A knee damper turns walking into heat, and its oil should stay below 80 °C. Give its aluminium block more surface to the air. One is needed per damper, 1,000 a year.

The free face is flat and upright, 32 mm wide. Along the damper, 32 mm are free, from 60 to 92 mm above its lower pivot, but for the edge of a 5 mm plug on the middle line, which reaches down to 91.7 mm and is flush with the face. On the middle line the block is tapped M3, 4.8 mm deep, at 66 and 86 mm. The heads of the screws are 5.5 mm across. A soft calf cover behind leaves 10 mm from the face at the damper's worst angle. Air rises slowly along the damper; there is no fan. Water may get in and must run out again. There is no load but the part's own weight and the shocks of walking.

With still air, surface counts and the fins must stand upright. Six fins run along the damper, each 2 mm thick and 6 mm above a 2 mm base, 8 mm in all. They bring 32 × 32 mm of flat face to about 3,300 mm², three times as much. At 10 W/m²K and 40 K over the air that is some 1.3 W.

The gaps are 3.5 mm: narrower ones would hold more fins, but slow air and drops of water would stick in them. The middle channel is 6 mm wide, so the two screw heads stand on the base between the fins.

6061-T6 conducts heat better than stronger alloys, and strength isn't needed here. Channels, outline and holes are milled from one side and the base is faced from the other. A thin black anodised layer protects it and radiates well.

The part in build123d (millimetres):

```python
"""Heat sink. Lies on z = 0, its middle 76 mm above the damper's lower pivot, and y points up the damper; the two screws stand in its wide middle channel."""

from build123d import *

BODY_HALF = 16
SINK_Z = (60, 92)
SINK_H = 8
SINK_FINS = 6
SINK_SCREWS = (66, 86)
SIDES = (1, -1)
SINK_BASE, SINK_GAP = 2, 3.5

length = SINK_Z[1] - SINK_Z[0]
with BuildPart() as sink:
    Box(2 * BODY_HALF, length, SINK_BASE, align=(Align.CENTER, Align.CENTER, Align.MIN))
    with Locations(*[(s * (BODY_HALF - 1 - k * (2 + SINK_GAP)), 0) for s in SIDES for k in range(SINK_FINS // 2)]):
        Box(2, length, SINK_H, align=(Align.CENTER, Align.CENTER, Align.MIN))
    with Locations(*[(0, z - sum(SINK_Z) / 2, SINK_BASE) for z in SINK_SCREWS]):
        Hole(1.7)

result = sink.part
```
